- The foot of a drone's watertight camera housing. It turns a level seat into a tube that leans 45 degrees forward.
- Datum: the shelf's top and the box's front wall. The foot must not reach behind that wall.
- Shelf: M2.5 screws from below at ±14 mm, 14 mm ahead. It ends 40 mm ahead.
- Barrel: its collar plane is centred 50.4 mm ahead and 31.8 mm up. Collar 68 mm, bore 46 mm, four M2 screws on a 62 mm circle, and a 2 mm sponge ring (46 to 55.4 mm) squeezed to 1.3 mm.
- A sloping plate runs parallel to the axis, 35 mm below it. It has two M2.5 screws 16.6 mm apart, 7 mm behind the collar plane.
- Camera sled: 30 mm wide, its top 8 mm below the axis, two M2.5 screws 18 mm apart, 19 mm beyond the collar plane.
- A 4.5 mm lead leaves downward, 46 mm ahead; a 7 mm breather patch needs a flat seat.
- Load: 110 N upward at the barrel's end, 134 mm beyond the collar. IP67. 20 a year.

Two seats at 45 degrees, a round seal and a hollow for the cable make this a printed part. It is sintered in PA12, standing on its shelf face, and then sealed.

The body is a 52 mm tube with a 41 mm bore, cut level at the shelf and upright 1 mm ahead of the wall. That upright face takes the breather over a 2 mm hole.

On the 68 mm flange a recess 1.3 mm deep holds the sponge ring. The collar lands on the rim outside it, so the screws can't crush the seal. A 45.4 mm spigot centres the barrel with 0.3 mm of play all round.

The snatch gives 110 N x 134 mm x 0.71 = 10.4 N m at the flange, and 78 N along the axis. Together that is about 110 N on each of the two most loaded M2 screws, so these go into brass inserts.

A pad reaches down to the sloping plate, a lug carries the sled, and a stepped pocket squeezes a silicone bush round the lead.

CAD program (CadQuery, mm):

```python
"""Camera base. A slanted stub that stands on the shelf and leans on the sloping plate.

The shelf's top is at z = 168 and the box's front wall at y = -136; ahead is -y.
"""

import math
import cadquery as cq

PLATE = 2
INSERT_HOLE = 5
LEAD_IN = 0.3
FLOAT_H = 90
SADDLE_H = 6
DECK_Z = FLOAT_H + SADDLE_H
FLOOR_Z = DECK_Z + PLATE
BOX_HALF, BOX_H = 136, 70
LID_Z = FLOOR_Z + BOX_H
GASKET_SET = 1.3
TILT = 45
ROTOR_Y = 222.5
ROTOR_Z = 183.5
LINK_V = -21
LINK_EYE = 8.3
PRINT_PLAY = 0.3
BUSH_L = 5
BUSH_SET = 1.5
CAMERA_LEAD_D = 4.5
CAMERA_W, COLLAR_D, COLLAR_V, COLLAR_SCREW_R = 37, 68, (-14, -2), 31
BARREL_D = 56
SPIGOT_D, SPIGOT_L, BASE_BORE, BASE_FLANGE, SEAL_RECESS = 45.4, 10, 41, 6, 56
BASE_BACK = -BOX_HALF - 1
BREATHER_Z = 178
BREATHER_HOLE = 2
BASE_SCREW = (14, -150)
CAMERA_CABLE_Y = -182
CAMERA_BODY = (34, 16)
SLED_W = 30
SLED_SCREW_X = 9
SLED_SCREW_V = (5, 86)
FLIP = cq.Location((0, 0, 0), (1, 0, 0), 180)
UPRIGHT = cq.Location((0, 0, 0), (1, 0, 0), 90)
ABOUT = cq.Location((0, 0, 0), (0, 0, 1), 180)


def polar(radius, angle, z=0):
    return (radius * math.cos(math.radians(angle)), radius * math.sin(math.radians(angle)), z)


def spot(point):
    """A place at point whose z axis points along y."""
    return cq.Location(point, (1, 0, 0), -90)


def both(points):
    """The points and their mirror images in the y axis, in one run."""
    return [*points, *[(-x, y) for x, y in reversed(points)]]


SLOPE = cq.Location((0, ROTOR_Y, ROTOR_Z), (1, 0, 0), TILT)
CAMERA = ABOUT * SLOPE * cq.Location((0, 0, CAMERA_W), (1, 0, 0), -90)
BREATHER_SEAT = spot((0, BASE_BACK, BREATHER_Z))
CAMERA_BUSH = cq.Location((0, CAMERA_CABLE_Y, LID_Z)) * FLIP
BASE_SEATS = [cq.Location((x, y, LID_Z)) * FLIP for x, y in both([BASE_SCREW])]
BASE_LINK_SEATS = [ABOUT * SLOPE * cq.Location((x, LINK_V, PLATE)) * FLIP for x in (-LINK_EYE, LINK_EYE)]
COLLAR_SEATS = [CAMERA * cq.Location(polar(COLLAR_SCREW_R, 45 + 90 * k, COLLAR_V[0])) for k in range(4)]
SLED_SEATS = [CAMERA * spot((x, CAMERA_BODY[1] / 2, SLED_SCREW_V[0])) for x in (-SLED_SCREW_X, SLED_SCREW_X)]


def at(place):
    """A workplane on the place's x and y axes."""
    return cq.Workplane(cq.Plane(place))


def turned(place, points):
    """A profile of (radius, height) points, turned about the place's z axis."""
    return at(place * UPRIGHT).polyline(points).close().revolve(360, (0, 0, 0), (0, 1, 0))


def beyond(back, low):
    """The space ahead of y = back and above z = low."""
    return cq.Workplane("XY").box(400, 400, 400, centered=(True, False, False)).translate((0, back - 400, low))


def insert_hole(place, thread=2.5, depth=INSERT_HOLE):
    """A blind hole with a lead-in, for a brass heat-set insert."""
    radius = (thread + 1) / 2
    return turned(place, [(0, 0), (radius + LEAD_IN, 0), (radius, -LEAD_IN), (radius, -depth), (0, -depth)])


def bush_seat(place, lead):
    """A pocket with a shoulder for a lead's silicone bush."""
    radius = lead / 2 + BUSH_SET
    bore = lead / 2 + PRINT_PLAY
    return turned(place, [(0, 0), (radius + 0.5, 0), (radius, -1), (radius, -BUSH_L),
                          (bore, -BUSH_L), (bore, -BUSH_L - 2), (0, -BUSH_L - 2)])


face = COLLAR_V[0]
room = (
    at(CAMERA * cq.Location((0, 0, face + SPIGOT_L)))
    .circle(BASE_BORE / 2)
    .extrude(-100)
    .intersect(beyond(BASE_BACK - 3, LID_Z + 6))
)
barrel = (
    at(CAMERA * cq.Location((0, 0, face - GASKET_SET)))
    .circle(BARREL_D / 2 - 2)
    .extrude(-90)
    .intersect(beyond(BASE_BACK, LID_Z))
)
# the flange with its gasket's recess, and the spigot
flange = turned(CAMERA, [
    (0, face - BASE_FLANGE), (COLLAR_D / 2, face - BASE_FLANGE), (COLLAR_D / 2, face), (SEAL_RECESS / 2, face), (SEAL_RECESS / 2, face - GASKET_SET),
    (SPIGOT_D / 2, face - GASKET_SET), (SPIGOT_D / 2, face + SPIGOT_L - 1.5), (SPIGOT_D / 2 - 0.6, face + SPIGOT_L), (0, face + SPIGOT_L),
])
# the pad on the sloping plate
pad = at(CAMERA * cq.Location((0, CAMERA_W - PLATE - 12 / 2, LINK_V))).box(2 * LINK_EYE + 9, 12, 10)
# the lug for the sled
lug = (
    at(CAMERA * cq.Location((0, CAMERA_BODY[1] / 2, 0)) * UPRIGHT)
    .polyline(both([(SLED_W / 2, SLED_SCREW_V[0] + 6), (SLED_W / 2, face + SPIGOT_L), (BASE_BORE / 2 + 0.2, face + SPIGOT_L - 1), (BASE_BORE / 2 + 0.2, face)]))
    .close()
    .extrude(6)
)

base = barrel.union(flange).union(pad).cut(room).union(lug)
base = base.cut(bush_seat(CAMERA_BUSH, CAMERA_LEAD_D))
base = base.cut(at(BREATHER_SEAT).circle(BREATHER_HOLE / 2).extrude(-4))
for seat in BASE_SEATS + BASE_LINK_SEATS + SLED_SEATS:
    base = base.cut(insert_hole(seat))
for seat in COLLAR_SEATS:
    base = base.cut(insert_hole(seat, 2))

result = base
```
